- Holds a tilting camera on a small racing drone and must be replaceable after a crash.
- Datum: the tilt axis, which runs across the drone.
- Below: a flat seat 14.1 mm under the axis, centred 3 mm behind it, in a recess 22 mm wide and 8.25 mm long. It has two pilot holes for ST2.2 screws, 3.2 mm either side of the middle.
- Between its sides: a soft collar 19 mm wide that swings 9 mm about the axis, held by an M2 screw from each side.
- Each side of the collar carries a peg, 2.6 mm across and 1.5 mm long, 6 mm from the axis and straight above it when the lens is level. Travel must end at 30 and 80° of upward tilt, and the collar must lift out once its screws are off.
- Load: 30 N rearward at the axis.
- Quantity: 3,000 a year.

A U of sheet suits this: a foot on the seat and a cheek on each side of the collar. Aluminium 5052 bends cleanly at a 1.5 mm inside radius, and laser cutting needs no dedicated tool at 3,000 a year.

The sheet is 1.5 mm thick, which makes the U 22 mm wide outside. Each cheek is 8 mm long at the foot, so its section modulus is 1.5 × 8²/6 = 16 mm³. Half the 30 N push, 12.6 mm above the foot, gives 189/16 = 12 MPa, far below yield.

A notch in each cheek has its two edges where the peg arrives at 30 and 80°. It is open outward, so the collar lifts out. Between notch and pivot hole 2.3 mm of metal remains. The pivot holes are 2.2 mm and the foot holes 2.4 mm, both clear of their screws.

The model, in CadQuery:

```python
"""Camera bracket. A U of sheet about the pivot, which is x. It is screwed to the base, so a bent one is replaced"""

import math

import cadquery as cq

CREST = 10
PIVOT_Y, PIVOT_Z = -31, 23.5
TILT_LOW = 30
TILT_HIGH = 80
CRADLE_WIDE = 19
PEG = 2.6
SHEET, BEND = 1.5, 1.5  # the bracket's thickness and inside radius
FOOT_Y, FOOT_LONG, FOOT_SUNK, FOOT_SCREW_X = -28, 8, 0.6, 3.2
CHEEK_ROUND, HORN = 3.5, 2.2
NOTCH_ROOT, NOTCH_TIP, NOTCH_ROUND = 4.4, 7.5, 0.8  # the first two from the pivot
FOOT_Z = CREST - FOOT_SUNK
M2_HOLE = 2.2
TAPPER_HOLE = 2.4
FOOT_SCREWS = [(side * FOOT_SCREW_X, FOOT_Y) for side in (1, -1)]


def by_peg(tilt, radius, aside=0):
    """A point (y, z) so far out along the line from the pivot to the peg at this tilt, and so far beside it."""
    angle = math.radians(90 - tilt)
    return (radius * math.cos(angle) - aside * math.sin(angle),
            radius * math.sin(angle) + aside * math.cos(angle))


def cheek():
    """One side of the bracket, about the pivot, with x toward the tail and y up. Its notch stops the cradle's peg"""
    front, rear = (FOOT_Y - PIVOT_Y + way * FOOT_LONG / 2 for way in (-1, 1))
    foot, knee = FOOT_Z - PIVOT_Z, FOOT_Z - PIVOT_Z + BEND + 3 * SHEET
    corners = [((front, foot), 0), ((rear, foot), 0), ((rear, knee), CHEEK_ROUND),
               (by_peg(TILT_HIGH, NOTCH_TIP, -PEG / 2), NOTCH_ROUND), (by_peg(TILT_HIGH, NOTCH_ROOT, -PEG / 2), NOTCH_ROUND),
               (by_peg(TILT_LOW, NOTCH_ROOT, PEG / 2), NOTCH_ROUND), (by_peg(TILT_LOW, NOTCH_TIP, PEG / 2), NOTCH_ROUND),
               (by_peg(TILT_LOW, NOTCH_TIP, PEG / 2 + HORN), NOTCH_ROUND),
               ((-CHEEK_ROUND - HORN / 2, 0), CHEEK_ROUND), ((front, knee), CHEEK_ROUND)]
    points = [at for at, _ in corners]
    side = cq.Sketch().polygon(points + points[:1])
    for (x, y), radius in corners:
        if radius:
            side = side.vertices(cq.selectors.NearestToPointSelector((x, y, 0))).fillet(radius).reset()
    return side.circle(M2_HOLE / 2, mode="s")


def channel(wide, bottom, radius):
    """A block along y with its two lower edges rounded."""
    return (
        cq.Workplane("XY", origin=(0, 0, bottom))
        .box(wide, 4 * FOOT_LONG, 2 * PIVOT_Z, centered=(True, True, False))
        .faces("<Z").edges("|Y").fillet(radius)
    )


side, foot = cheek(), FOOT_Z - PIVOT_Z
bracket = (
    channel(CRADLE_WIDE + 2 * SHEET, foot, BEND + SHEET)
    .cut(channel(CRADLE_WIDE, foot + SHEET, BEND))
    .intersect(
        cq.Workplane("YZ", origin=(-CRADLE_WIDE, 0, 0))
        .placeSketch(side)
        .extrude(2 * CRADLE_WIDE)
    )
)
screw_holes = (
    cq.Workplane("XY", origin=(0, 0, foot))
    .pushPoints([(x, y - PIVOT_Y) for x, y in FOOT_SCREWS])
    .circle(TAPPER_HOLE / 2)
    .extrude(SHEET)
)

result = bracket.cut(screw_holes)
```
